- Carries the edge of loose tread plates along the side of a riser.
- It is welded to the outer face of a steel beam 980 mm long and 280 mm high, whose lower edge is rounded to 16 mm.
- Datum: the beam's underside. The tread plates rest 52 mm above it.
- They need at least 850 mm of length and 35 mm of width.
- A lifting lug on the same face starts 108 mm above the datum.
- Load: 2 kN, at worst on the outer edge.
- Oil mist, painted.
- Two on each riser, 800 a year.

A square bar does this without any shaping. I saw 40 × 40 mm S235 to 960 mm, which leaves 10 mm of beam at each end for the weld to finish on.

With its top at 52 mm, the bar reaches down to 12 mm above the beam's underside. The beam's rounded edge ends at 16 mm, so 36 mm of the bar's height lies against flat wall.

With 2 kN on the outer edge, the turning moment is 2,000 N × 40 mm = 80 N m. Over 36 mm of height that is 2.2 kN across the welds, which is little for a bar of this length.

An angle section would be lighter, but it would need a closer look at its free leg when someone steps on the edge. The solid bar needs none.

CAD program (FreeCAD, mm):

```python
"""Beam ledge. z runs along the beam; the origin is the centre of the bar's end, 32 mm above the beam's underside and 20 mm out from its face."""

import FreeCAD as App
import Part
from FreeCAD import Vector

RISER_BAR = 40
LEDGE_L = 960


def riser_bar(length):
    return Part.makeBox(RISER_BAR, RISER_BAR, length, Vector(-RISER_BAR / 2, -RISER_BAR / 2, 0))


def make_beam_ledge():
    return riser_bar(LEDGE_L)


result = make_beam_ledge()
Part.show(result)
```
